Water must be kept out between a coil and its electrical plug, to IP65, on a machine where mineral oil may drip. The seal lies on a flat pedestal 29.2 mm square, under the plug's flat face and rim, which together measure 27.2 mm square, and one M3 screw through the centre draws them to 1.7 mm apart; three blades, 6.3 mm wide and 0.8 mm thick, pass through it with their flat sides facing the screw, 9 mm from it on three of the four sides. The rim is 1.2 mm wide, and a narrow gap between it and the face leads into the plug. The plug comes off whenever a coil is changed, and 100,000 seals are needed a year.

Both faces are flat, so a flat gasket is enough, and it can be die-cut from sheet without a mould. NBR withstands the mineral oil.

The sheet is 2 mm thick. Drawn down to 1.7 mm it is squeezed by 15%, which takes up small unevenness in the moulded faces.

The outline is 28.5 mm square with 1.5 mm corners. It stands out about 0.6 mm beyond the plug's rim on every side, so the rim stays on rubber if the gasket lies a little off centre, and it still fits on the pedestal.

Each blade has a slot of 8 × 3 mm. That leaves about 0.8 mm at the blade's edges and 1.1 mm at its faces, so the gasket drops on without catching. Outside each slot, 3.1 mm of rubber remains under the plug to seal on the pedestal. Against the plug only the 1.2 mm under the rim keeps water out, since the gap behind it leads inside, so the whole rim must lie on rubber. The holes alone don't ensure that: the gasket can shift 0.5 mm on the screw and the plug, with its 3.4 mm hole, 0.2 mm the other way, together more than the 0.6 mm by which the gasket stands out. The slots also let it turn by about 4°, which bares the rim near its corners. So the gasket must be laid within the pedestal's edges: it is then at most 0.3 mm off centre, 0.5 mm with the plug's play, and the whole rim lies on rubber. The screw passes through a 4 mm hole.

The part in FreeCAD (millimetres):

```python
"""Plug gasket."""

import FreeCAD as App
import Part
from FreeCAD import Vector

BLADE_PITCH = 18
GASKET_W = 28.5
GASKET_T = 2
GASKET_SLOT_L, GASKET_SLOT_W, GASKET_HOLE_D = 8, 3, 4
PLUG_R = 1.5
POLES = [(0, -BLADE_PITCH / 2, -90), (0, BLADE_PITCH / 2, 90), (-BLADE_PITCH / 2, 0, 180)]  # 1, 2, earth: x, y, turn


def pole_places(origin):
    """Where poles 1, 2 and earth stand about the plug's screw, with x pointing away from it."""
    return [origin * App.Placement(Vector(x, y, 0), App.Rotation(Vector(0, 0, 1), turn)) for x, y, turn in POLES]


def slot_along_y(length, width, height):
    """A round-ended slot centred on the origin, standing on z = 0."""
    r = width / 2
    h = length / 2 - r
    wire = Part.Wire([
        Part.LineSegment(Vector(r, -h, 0), Vector(r, h, 0)).toShape(),
        Part.Arc(Vector(r, h, 0), Vector(0, h + r, 0), Vector(-r, h, 0)).toShape(),
        Part.LineSegment(Vector(-r, h, 0), Vector(-r, -h, 0)).toShape(),
        Part.Arc(Vector(-r, -h, 0), Vector(0, -h - r, 0), Vector(r, -h, 0)).toShape(),
    ])
    return Part.Face(wire).extrude(Vector(0, 0, height))


gasket = Part.makeBox(GASKET_W, GASKET_W, GASKET_T, Vector(-GASKET_W / 2, -GASKET_W / 2, 0))
corners = [e for e in gasket.Edges if e.BoundBox.ZLength > GASKET_T / 2]
gasket = gasket.makeFillet(PLUG_R, corners)

gasket = gasket.cut(Part.makeCylinder(GASKET_HOLE_D / 2, GASKET_T))
slot = slot_along_y(GASKET_SLOT_L, GASKET_SLOT_W, GASKET_T)
for place in pole_places(App.Placement()):
    gasket = gasket.cut(slot.transformed(place.toMatrix()))

result = gasket
Part.show(result)
```
